- Joins a pipette's piston to its return spring and to the spindle that pushes it.
- Datum (mm): the spindle's lower end face, heights up.
- Spindle: 4 mm steel pivot, chamfered 0.5, with a 7 mm clip at height 4. It pushes down with about 11 N, and turns while the piston stands still. At assembly it arrives blind, up to 3 off centre.
- Piston: 4 mm polished steel, upper end at -1.5; a groove 3.2 across runs from 1.5 to 3 below that end. Seal drag pulls on it with an estimated 2 N.
- Return spring: 9 outside, 0.7 wire, upper end at -4.5, 4.6 to 8.4 N.
- Room: it travels 18.5 down, starting between two ribs 12 apart; at the bottom, a bush reaches up to -8.8.
- Steamed at 121 °C with the pipette.
- 50,000 a year.

Three things meet here on one axis: piston, spring and spindle. Moulding the head directly over the piston's end lines them up and needs no glue or pin. The plastic fills the piston's groove, and the 2 N drag bears on a 4.5 mm² ledge, under 0.5 MPa.

PVDF is chosen because the steel pivot turns in the head under spring load, and because it stands steam.

The pivot sits in a 4.3 mm socket, 1 mm deep. Above it a funnel opens to 9.6 mm. The chamfered pivot is 3 mm across at its end, so it is caught up to 3.3 mm off centre. The funnel's rim stops 0.8 mm below the clip.

The rim is 11.4 mm across, which leaves 0.3 mm to each rib. Below, a 7.1 mm spigot, 2 mm long, centres the spring, whose coil is 7.6 mm inside. The spring bears on the shoulder above it.

The model, in build123d:

```python
"""Piston head. Centres the return spring; its funnel finds the spindle's pivot at assembly.
Heights count up from the spigot's lower end, 6.5 below the spindle's end face"""

from build123d import *

CUT = Mode.SUBTRACT
PISTON_D = 4
PISTON_L = 57
PISTON_CHAMFER = 0.5
PIVOT_D = 4
HEAD_D, HEAD_H, HEAD_GRIP, HEAD_SOCKET, HEAD_SEAT, ANCHOR_D, ANCHOR = 11.4, 9.7, 5, 3.2, 2, 3.2, (1.5, 3)  # the head is moulded into a groove near the piston's end
BUSH_D = 9.4
SPIGOT_D = 7.1


def outline(*run, plane=Plane.XZ):
    """A closed outline through corners; a list among them is a smooth curve."""
    ends = [(step[0], step[-1]) if isinstance(step, list) else (step, step) for step in run]
    with BuildSketch(plane) as sketch:
        with BuildLine():
            for step, (_, last), (following, _) in zip(run, ends, ends[1:] + ends[:1]):
                if isinstance(step, list):
                    Spline(*step)
                Line(last, following)
        make_face()
    return sketch.sketch


def pad(plane, u, v, radius=0):
    """A rectangle over the spans u and v of a plane."""
    with BuildSketch(plane) as sketch:
        with Locations((sum(u) / 2, sum(v) / 2)):
            Rectangle(u[1] - u[0], v[1] - v[0])
        if radius:
            fillet(sketch.vertices(), radius)
    return sketch.sketch


def disc(d, z=0, at=(0, 0)):
    with BuildSketch(Plane.XY.offset(z)) as sketch:
        with Locations(at):
            Circle(d / 2)
    return sketch.sketch


def make_piston():
    with BuildPart() as piston:
        extrude(disc(PISTON_D), PISTON_L)
        chamfer(piston.edges().filter_by(GeomType.CIRCLE), PISTON_CHAMFER)
        revolve(pad(Plane.XZ, (ANCHOR_D / 2, PISTON_D), (PISTON_L - ANCHOR[1], PISTON_L - ANCHOR[0])), Axis.Z, mode=CUT)
    return piston.part


def piston_in_head():
    return Pos(0, 0, HEAD_GRIP - PISTON_L) * make_piston()


piston, r, socket, floor = piston_in_head(), HEAD_D / 2, PIVOT_D / 2 + 0.15, HEAD_H - HEAD_SOCKET
with BuildPart() as head:
    revolve(outline((0, 0), (SPIGOT_D / 2 - 0.3, 0), (SPIGOT_D / 2, HEAD_SEAT), (BUSH_D / 2 - 0.1, HEAD_SEAT), (BUSH_D / 2, floor), (r, HEAD_H - 1), (r, HEAD_H),
                    (r - 0.9, HEAD_H), (socket, floor + 1), (socket, floor), (0, floor)), Axis.Z)
    add(piston, mode=CUT)

result = head.part
```
